A robot finger that pushes valves and boxes about needs an end piece to touch them with, from any side. Sizes in mm from the face it is screwed to.
- That face: a 2 mm thick metal web, 23 wide and 45.5 long, with an 8 mm centre hole and four M2 threads at ±7.5 across and ±14 along. Nothing may stand out behind it.
- The far end lies at 52.5.
- Screws: M2×6, heads 3.8 wide and 2 high, reached with a straight key from the tip's side.
- Load: 17 N sideways at the end in work, 50 N from a careless hand.
- It wears, so it should be cheap to replace. Dry indoor use.
- 90 a year; no mould.

Contact can come from any side, so the working part is a round rod, 19 mm across, with a half-sphere for a nose. It stands on a 6 mm foot the size of the web, with a 4 mm fillet between them, trimmed to the foot's width.

Sintered PA12 needs no mould. The piece is printed lying on its side, so the layers run along the rod and bending doesn't pull them apart. The rod is hollow with 3 mm walls, and a 4.5 mm drain through the foot lets the loose powder out. At the end of the fillet, 50 N × 42.5 mm on that tube gives about 4 MPa, a small part of the nylon's strength.

A 7.6 mm spigot centres the tip in the web and, at 1.6 mm, stops short of its far side. The screw heads sink 2 mm into the foot. That leaves 4 mm under them, so the 6 mm screws fill the web's thread and end flush.

The part in build123d (millimetres):

```python
"""Fingertip. z = 0 lies on the metal web; the rod points to +z, and y runs along the web's length."""

from build123d import *

CASE_H = 35.5
DISC_T = 2.5
DISC_EDGE = 0.3
WASHER_T = 0.5
DISC_BACK = CASE_H / 2 + WASHER_T
FACE = DISC_BACK + DISC_T  # FACE + SHEET is half the web's length
SHEET = 2
HINGE_W = 23
HINGE_WEB = 27.5
TIP, ROD_D, ROOT_FILLET = 80, 19, 4  # TIP and HINGE_WEB run from the finger's last joint: to the end of the nose, and to the web's face
FOOT_T, FOOT_R = 6, 2.5
FOOT_HOLES = [(y, z) for y in (-7.5, 7.5) for z in (-14, 14)]
FOOT_SINK_D, FOOT_SINK = 4.4, 2
ROD_WALL, DRAIN_D, SPIGOT_D, SPIGOT_H = 3, 4.5, 7.6, 1.6
CLEAR_M2 = 2.4
UP = (Align.CENTER, Align.CENTER, Align.MIN)
DOWN = (Align.CENTER, Align.CENTER, Align.MAX)

r, centre = ROD_D / 2, TIP - HINGE_WEB - ROD_D / 2
with BuildPart() as tip:
    with BuildSketch(Plane.XZ):
        with BuildLine():
            Polyline((0, centre + r), (0, FOOT_T), (r + ROOT_FILLET, FOOT_T))
            RadiusArc((r + ROOT_FILLET, FOOT_T), (r, FOOT_T + ROOT_FILLET), ROOT_FILLET)
            Line((r, FOOT_T + ROOT_FILLET), (r, centre))
            RadiusArc((r, centre), (0, centre + r), -r)
        make_face()
    revolve(axis=Axis.Z)
    Box(HINGE_W, 2 * FACE, TIP, align=UP, mode=Mode.INTERSECT)
    with BuildSketch():
        RectangleRounded(HINGE_W, 2 * (FACE + SHEET), FOOT_R)
    extrude(amount=FOOT_T)
    Cylinder(SPIGOT_D / 2, SPIGOT_H, align=DOWN)
    chamfer(tip.edges().sort_by(Axis.Z)[0], DISC_EDGE)
    with Locations(*[(x, y, FOOT_T) for x, y in FOOT_HOLES]):
        CounterBoreHole(CLEAR_M2 / 2, FOOT_SINK_D / 2, FOOT_SINK)
    with BuildSketch(Plane.XZ):  # hollow, with a drain for the powder
        with Locations((0, (FOOT_T + r + centre) / 2)):
            SlotCenterToCenter(centre - FOOT_T - r, ROD_D - 2 * ROD_WALL, rotation=90)
        with Locations((0, -SPIGOT_H)):
            Rectangle(DRAIN_D, centre, align=(Align.CENTER, Align.MIN))
        split(bisect_by=Plane.YZ)
    revolve(axis=Axis.Z, mode=Mode.SUBTRACT)

result = tip.part
```
